A folding camera quadcopter carries its front left rotor on this arm, which also stands it on the ground. Measure x along the arm from the hinge axis, y toward the folded body, z up from the root's underside.

- Hinge: fixed 5.0 mm post; shoulder opening about 9 mm high; swing 120°, with flat stops 7.5 mm from the axis.
- The root houses a 7.6 mm coil spring (41 to 53 N) under an 11.8 mm sliding cam with two 2.5 mm keys, which must turn with the arm.
- Two 1.4 mm leads and one of 0.7 mm pass through the root to the body. Three 1.2 mm leads run from the motor to the controller.
- Motor: axis at (100, -3.5), seat at z -0.5, four M2 on a 12 mm circle; its 23.5 mm bell turns from 3.4 mm above the seat. Thrust 2.7 N.
- Controller 60 x 11.4 mm, put in from below, with screws 20 and 74 mm behind the motor axis.
- Cover: closes the channel from below on the same two screws. Its side tabs, 5.2 mm high, fill notches in both side walls from 32 to 62 mm behind the motor axis.
- Ground at z -41.5.
- Outdoors, dry; 50,000 a year.

The volume pays for a mould, and ABS is tough enough for knocks. I make the arm a channel 15 mm wide and 14 mm high, open below, so that the controller drops in and two mould halves suffice. The side walls are 1.3 mm.

The root has to pass through the shoulder, so there the arm is a tongue only 8.5 mm high; outside the shoulder it steps up to full height. The tongue ends in a cup with a 5.3 mm bore for the post. Four ribs in the cup key the cam, and a low wall keeps the leads off the spring. The two lead windows lean 4°, which lets the mould halves shut on each other without a slide.

The pod's bore is 24.5 mm, 0.5 mm clear of the bell all round. Four hollow bosses inside carry the motor and sink its screw heads. The leg grows from the pod's outer end and is hollow. Its walls are 1.2 mm, but the outer one thickens to about 4 mm near the pod, so that the core can draw out through the bore.

CAD program (build123d, mm):

```python
"""Front left arm."""

import math
from build123d import *

WALL = 1.3
DRAFT = 0.6
COVE = 0.7
FOOT_COVE = 0.4
SHUT_OFF = 4  # lean of a window's edge, where the mould's halves shut on each other
PLAY = 0.15  # a side, between moulded pieces that slide or turn
BOARD = 1.0  # thickness of all circuit boards
SHELL_PILOT = 1.3
SHELL_BOSS = 4.0
M2_CLEAR = 2.3
M2_HEAD_ROOM = 4.4
FRONT_HINGE, REAR_HINGE = (-27.2, 35.5, 41.5), (67.5, 31.2, 12)  # on the whole craft: x, y, and height of the root's underside above the ground
REAR_TOE = 1.5  # the folded rear arms point outward so far
SWING = 120
ROOT_R, ROOT_H = 7.5, 8.5
POST_D = 5.0
CUP_R, ROOT_FLOOR = 6.2, 1.3  # the root is a cup, which holds the detent and the leads
GUARD_R, LEAD_H = (3.9, 4.7), 3.6  # the leads lie between this wall and the cup's
LEAD_ENTRY, LEAD_EXIT, WINDOW_SILL_R = (1.8, 2.7, 5.9), (95, 152), 5.85  # their windows: from x and between two y, and between two angles
KEY_W, KEY_RIB, KEY_R = 2.6, 1.0, 4.95  # the cam's two keys slide between ribs of the cup
REAR_THRUST_ARC = (150, 335)
DOG_R = (4.9, 7)
DOG_H = 3
DOG_ANGLE = 50
ARM_DRAFT, ARM_EDGE = 1, 0.5
FRONT_ARM = dict(length=100, offset=0, pod_y=-3.5, height=14, root_z=0, pod_z=-8, skirt=[(24, 0), (21, -5.5, 4)])  # skirt: back from the motor's axis, and height
JOG = (13, 22)  # the rear arm steps out and down between these
STEP_FACE, STEP_LEAN = [(11.3, -9), (11, -4.8), (26.5, 8)], 12  # the front arm rises behind this line
POD_R, POD_H, POD_BORE_R, POD_BLEND, POD_FLARE = 13.4, 13, 12.25, 10, 20
MOTOR_SEAT = 7.5  # above the pod's underside
MOTOR_PCD = 12  # four M2, as on the base of an 1806 motor
SLOT_W, SLOT_R = 5, 13.7  # way of the motor's leads
LEG_TOP, LEG_FOOT = (6.7, 16.4, 6.5), (7.1, 12, 5.6)  # front and back from the motor's axis, half width
FOOT_D, FOOT_H = 6.4, 1.9
TAB_FROM, TAB_TO, TAB_H, TAB_R = 32, 62, 5.2, 1.5
COVER_SCREWS = (20, 74)
ESC_Z = 5.9
SEAM_GAP = 0.1


def outline(points, radius=0):
    """A flat face through corners (x, y) or (x, y, radius)."""
    corners = [Vector(p[0], p[1]) for p in points]
    runs = []
    for k, here in enumerate(corners):
        r = points[k][2] if len(points[k]) > 2 else radius
        back, on = (corners[k - 1] - here).normalized(), (corners[(k + 1) % len(corners)] - here).normalized()
        half = math.radians(back.get_angle(on)) / 2
        runs.append((here + back * r / math.tan(half), here + (back + on).normalized() * (r / math.sin(half) - r), here + on * r / math.tan(half)) if r else (here,))
    edges = []
    for run, following in zip(runs, runs[1:] + runs[:1]):
        edges += [Edge.make_three_point_arc(*run)] if len(run) > 1 else []
        edges += [Edge.make_line(run[-1], following[0])] if (run[-1] - following[0]).length > 1e-6 else []
    return Face(Wire(edges))


def oblong(x0, x1, y0, y1, radius=0):
    return outline([(x0, y0), (x1, y0), (x1, y1), (x0, y1)], radius)


def pair(*shapes):
    return [copy for shape in shapes for copy in (shape, shape.mirror(Plane.XZ))]


def drafted(face, start, end, angle=DRAFT, plane=Plane.XY):
    """The face, full size at height start above the plane, and drawn in by the draft toward end."""
    face = face.faces()[0]
    face = face if face.normal_at().Z > 0 else -face
    way = (0, 0, abs(end - start))
    solid = Solid.extrude_taper(face, way, angle) if angle else Solid.extrude(face, way)
    return plane.location * Pos(0, 0, start) * (solid if (solid.center().Z > 0) == (end > start) else solid.mirror(Plane.XY))


def peg(at, d, start, end, angle=DRAFT, plane=Plane.XY):
    """A boss or a core pin: d across at height start, narrowing by the draft toward end."""
    height = abs(end - start)
    base = Plane((*at, start), x_dir=(1, 0, 0), z_dir=(0, 0, end - start))
    solid = Solid.make_cone(d / 2, d / 2 - height * math.tan(math.radians(angle)), height, base) if angle else Solid.make_cylinder(d / 2, height, base)
    return plane.location * solid


def lean(height, angle=DRAFT):
    return height * math.tan(math.radians(angle))


def polar(r, angle):
    return r * math.cos(math.radians(angle)), r * math.sin(math.radians(angle))


def sector(inner, outer, start, end):
    """The part of a flat ring that lies between two angles."""
    arcs = [Edge.make_three_point_arc(polar(r, a), polar(r, (start + end) / 2), polar(r, b)) for r, a, b in ((outer, start, end), (inner, end, start))]
    return Face(Wire([arcs[0], Edge.make_line(arcs[0] @ 1, arcs[1] @ 0), arcs[1], Edge.make_line(arcs[1] @ 1, arcs[0] @ 0)]))


def coved(room, end, axis=Axis.Z):
    """The room, rounded where its walls meet its first (0) or its last (-1) face along the axis."""
    return room.fillet(COVE, room.faces().sort_by(axis)[end].edges())


def footed(rib, floor, plane=Plane.XY):
    """The rib or boss with a radius round its foot, where it stands on a floor at that height above the plane."""
    level = plane.offset(floor)
    foot = level.to_local_coords((rib & Face.make_rect(400, 400, level)).face())
    sunk = math.copysign(FOOT_COVE, floor - plane.to_local_coords(rib.center()).Z)
    pad = drafted(Face(foot.outer_wire().offset_2d(FOOT_COVE + 0.05, Kind.INTERSECTION)), 0, sunk, 0, level)
    both = (rib + pad).solid()
    return both.fillet(FOOT_COVE, [edge for face in both.faces().filter_by(level) if abs(level.to_local_coords(face.center()).Z) < 0.01 for wire in face.inner_wires() for edge in wire.edges()])


def arm_plan(arm):
    length, offset, pod_y = arm["length"], arm["offset"], arm["pod_y"]
    with BuildSketch() as plan:
        Circle(ROOT_R)
        if offset:
            tangent = polar(ROOT_R, 90 + math.degrees(math.atan2(offset, JOG[0])))
            add(outline([(0, -ROOT_R), (JOG[0] - 2, -ROOT_R, 8), (JOG[1], offset - ROOT_R, 8), (length, offset - ROOT_R), (length, offset + ROOT_R), (JOG[0] + 1, offset + ROOT_R), tangent]))
        else:
            add(oblong(0, length, -ROOT_R, ROOT_R))
        with Locations((length, pod_y)):
            Circle(POD_R)
        fillet(plan.vertices().filter_by_position(Axis.X, length - POD_R - 0.1, length - 1), POD_BLEND)
    return plan.face()


def pod_flare(arm, grow=0):
    """The cone that cuts the arm back from the bell, above the pod's rim."""
    rim = arm["pod_z"] + POD_H
    r = POD_R + 0.3 + grow
    return peg((arm["length"], arm["pod_y"]), 2 * (r + lean(arm["height"] + 1 - rim, POD_FLARE)), arm["height"] + 1, rim, POD_FLARE)


def motor_holes(x=0, y=0):
    return [(x + u, y + v) for u, v in (polar(MOTOR_PCD / 2, 45 + 90 * k) for k in range(4))]


def pod_room(arm):
    """The pod's bore, the slot from it toward the arm, and the hollow of a front arm's leg."""
    x, y, seat = arm["length"], arm["pod_y"], arm["pod_z"] + MOTOR_SEAT
    return [peg((x, y), 2 * POD_BORE_R + 2 * lean(arm["height"] + 2 - arm["pod_z"] - POD_H), arm["height"] + 2, arm["pod_z"] + WALL),
            drafted(oblong(x - SLOT_R - 0.4, x - 8, y + 0.6 - SLOT_W / 2, y + 1.4 + SLOT_W / 2), arm["pod_z"] + POD_H + 1, max(seat - 1, 0.4), 3),
            *([] if arm["root_z"] else [leg(arm, 1.2) & peg((x, y), 2 * POD_BORE_R - 0.3, arm["pod_z"] + WALL + COVE + 0.1, -50)])]


def skirt(arm):
    """The pod below the arm, and the two cheeks by which the arm's sides sweep down into it."""
    length, offset, pod_z, half = arm["length"], arm["offset"], arm["pod_z"], ROOT_R - WALL
    side = outline([*[(length - back, *rest) for back, *rest in arm["skirt"]], (length - POD_R, pod_z - 0.05), (length + 20, pod_z - 0.05), (length + 20, 0)])
    wide = half + lean(-pod_z, ARM_DRAFT)
    with BuildPart() as under:
        add(drafted(arm_plan(arm), 0, pod_z, ARM_DRAFT))
        fillet(under.edges().group_by(Axis.Z)[0], 1)
        add(drafted(side, -40, 40, 0, Plane.XZ), mode=Mode.INTERSECT)
        add(drafted(oblong(0, length - 6, offset - wide, offset + wide), pod_z, 0, ARM_DRAFT) - peg((length, arm["pod_y"]), 2 * POD_R + 0.1, 0, pod_z, ARM_DRAFT), mode=Mode.SUBTRACT)
    return under.part


def tab_shape(grow=0):
    """The arm cover's side tab, seen from the side; x is measured back from the motor's axis."""
    a, b, top = -TAB_TO - grow, -TAB_FROM + grow, TAB_H + grow
    return outline([(a - lean(TAB_H, 3), 0), (b + lean(TAB_H, 3), 0), (b, top, TAB_R + grow), (a, top, TAB_R + grow)])


def leg(arm, inset=0):
    x, y = arm["length"], arm["pod_y"]
    rings = []
    for (front, back, half), z in ((LEG_TOP, 0), (LEG_FOOT, inset - FRONT_HINGE[2])):
        back = min(back - inset, POD_BORE_R - 0.4) if inset else back
        rings.append((Pos(0, 0, z) * oblong(x + front + inset, x + back, y - half + inset, y + half - inset, 0.5 if inset else 1)).outer_wire())
    return Solid.make_loft(rings, ruled=True)


def root_step(arm):
    """The room under a rear arm's root, which lies higher than the rest of its underside. A front arm has none."""
    return drafted(outline([(-25, -1), (JOG[1] + 1.5, -1), (JOG[0] + 1.5, arm["root_z"], 3), (-25, arm["root_z"])]), -40, 40, 0, Plane.XZ)


def stop_dog(arm):
    """A stop that hangs under a rear arm's root. A front arm has none."""
    start = REAR_THRUST_ARC[1] - (180 - REAR_TOE - SWING)
    return drafted(sector(*DOG_R, start, start + DOG_ANGLE), arm["root_z"] + 0.1, arm["root_z"] - DOG_H)


def arm_channel(arm):
    """The inside of the arm, open below; at its end the way for the motor's leads; at its sides the seats of the cover's tabs."""
    length, offset, height, half = arm["length"], arm["offset"], arm["height"], ROOT_R - WALL
    if arm["root_z"]:
        rooms = [drafted(outline([(ROOT_R + 0.1, -half + 0.1, 1), (JOG[0] - 2, -half + 0.1), (JOG[1] + 0.5, offset - half), (length, offset - half), (length, offset + half),
                                  (JOG[0] + 1, offset + half), (ROOT_R + 0.1, offset + half + 0.8)]), 0, height - WALL, ARM_DRAFT)]
    else:
        _, (x1, y1), (x2, y2) = STEP_FACE
        across = (x2 - x1) / (y2 - y1)
        rooms = [drafted(outline([(ROOT_R + 0.1, -half, 1), (length, -half), (length, half), (ROOT_R + 0.1, half)]), 0, ROOT_H - WALL, ARM_DRAFT),
                 drafted(outline([(x1 + 2.6, -half), (length, -half), (length, half), (x1 + 2.6 + across * (half - y1), half), (x1 + 2.6, y1)]), 0, height - WALL, ARM_DRAFT)]
    pod, y = peg((length, arm["pod_y"]), 2 * POD_R + 0.3, arm["pod_z"] + POD_H + 0.1, -1), arm["pod_y"] + 1
    return [*[coved(room, -1) - pod_flare(arm, WALL) - pod for room in rooms],
            drafted(oblong(length - SLOT_R - 3, length - SLOT_R + 0.2, y - SLOT_W / 2 + 0.2, y + SLOT_W / 2 - 0.2), 0, arm["pod_z"] + MOTOR_SEAT + 3.6),
            Pos(length, offset) * drafted(tab_shape(SEAM_GAP), -ROOT_R - 1, ROOT_R + 1, 0, Plane.XZ)]


def lead_ways(arm):
    """The two windows in the root's wall, open below: for the leads' way in from the arm, and out to the body."""
    low, high = arm["root_z"], arm["root_z"] + ROOT_FLOOR + LEAD_H
    (x, near, far), end = LEAD_ENTRY, ROOT_R + 1.5
    entry = outline([(x, near), (end, near), (end, far + arm["offset"] * (end - x) / (JOG[0] - 1)), (x, far)])  # it follows a rear arm's side, which keeps its full wall
    sill = peg((0, 0), 2 * (WINDOW_SILL_R + lean(high + 0.1 - low, 4)), high + 0.1, low - 0.1, 4)
    return [drafted(way, low, high, SHUT_OFF) - sill for way in (entry, sector(WINDOW_SILL_R - 1, ROOT_R + 1, *LEAD_EXIT))]


def root_cup(arm):
    """The room in the root. Four ribs key the cam, and a low wall keeps the leads off the spring."""
    floor, top = arm["root_z"] + ROOT_FLOOR, arm["root_z"] + ROOT_H
    near, far = KEY_W / 2 + 0.1, KEY_W / 2 + 0.1 + KEY_RIB
    rib = drafted(oblong(-ROOT_R, ROOT_R, near, far + 0.1), floor, top, 0.5)
    with BuildPart() as guard:
        add([peg((0, 0), 2 * GUARD_R[1], floor, floor + LEAD_H, 0.5) & drafted(oblong(-ROOT_R, ROOT_R, near + 0.3, ROOT_R), floor, top, 0), rib & peg((0, 0), 2 * ROOT_R, floor, floor + LEAD_H, 0)])
        add(peg((0, 0), 2 * GUARD_R[0] - 0.1, top, floor, 0.5), mode=Mode.SUBTRACT)
    cup = peg((0, 0), 2 * (CUP_R + lean(top - floor, 0.5)), top, floor, 0.5)
    with BuildPart() as room:
        add([coved(cup, 0), cup & drafted(oblong(-ROOT_R, ROOT_R, near + 0.3, ROOT_R), floor, top, 0)])  # the floor stays flat under the leads
        add([*pair(*(rib - peg((0, 0), 2 * KEY_R + 0.1, top, floor, 0.5)).solids()), guard.part], mode=Mode.SUBTRACT)
        add(peg((0, 0), POST_D + 2 * PLAY, floor + 0.1, arm["root_z"] - 1))
    return room.part


def upper_edges(body, above):
    """The outer edges at and above that height, where two faces meet at a corner."""
    def convex(edge):
        a, b = (face for face in body.faces() if edge in face.edges())
        first, second = (face.normal_at(edge @ 0.5) for face in (a, b))
        return first.get_angle(second) > 20 and not body.is_inside(edge @ 0.5 + (first - second) * 0.05)

    return [edge for edge in body.edges() if edge.bounding_box().min.Z > above - 0.1 and convex(edge)]


arm = FRONT_ARM
mirror_it = False

length, offset, height, root_z, pod_z = (arm[k] for k in ("length", "offset", "height", "root_z", "pod_z"))
pod, seat = (length, arm["pod_y"]), pod_z + MOTOR_SEAT
with BuildPart() as part:
    add(drafted(arm_plan(arm), 0, height, ARM_DRAFT))
    add(pod_flare(arm), mode=Mode.SUBTRACT)
    if not root_z:  # a front arm's root is a tongue that passes under the shoulder
        add(drafted(outline([(-20, -12), (STEP_FACE[0][0] + 1, -12), *[(x + 1, y) for x, y in STEP_FACE[1:]], (STEP_FACE[-1][0] + 1, 12), (-20, 12)]), height + 0.1, ROOT_H, STEP_LEAN), mode=Mode.SUBTRACT)
    (chamfer if root_z else fillet)(upper_edges(part.part, pod_z + POD_H), ARM_EDGE)
    add(skirt(arm))
    if root_z:  # rear arm
        add(root_step(arm), mode=Mode.SUBTRACT)
        add(stop_dog(arm))
        add(peg(pod, FOOT_D + 0.3, pod_z + 0.5, FOOT_H - REAR_HINGE[2] + root_z, 3))
    else:
        add(leg(arm))
    # inside of the arm, with bosses for the controller and the cover
    add(arm_channel(arm), mode=Mode.SUBTRACT)
    for back in COVER_SCREWS:
        add(footed(peg((length - back, offset), SHELL_BOSS, height - WALL / 2, ESC_Z + BOARD), height - WALL))
        add(peg((length - back, offset), SHELL_PILOT + 0.05, ESC_Z + BOARD, height - 1, 0.5), mode=Mode.SUBTRACT)
    # pod: bore, motor seats, screw holes
    bore, *ways = pod_room(arm)
    add(coved(bore, 0), mode=Mode.SUBTRACT)
    add([footed(peg(at, M2_HEAD_ROOM + 2.4, pod_z + WALL / 2, seat), pod_z + WALL) for at in motor_holes(*pod)])
    add(ways, mode=Mode.SUBTRACT)
    for at in motor_holes(*pod):
        add([peg(at, M2_HEAD_ROOM + 0.1, pod_z, seat - 1.6), peg(at, M2_CLEAR, seat - 2, seat + 1, 0)], mode=Mode.SUBTRACT)
    add(root_cup(arm), mode=Mode.SUBTRACT)
    add(lead_ways(arm), mode=Mode.SUBTRACT)

result = part.part.mirror(Plane.XZ) if mirror_it else part.part
```
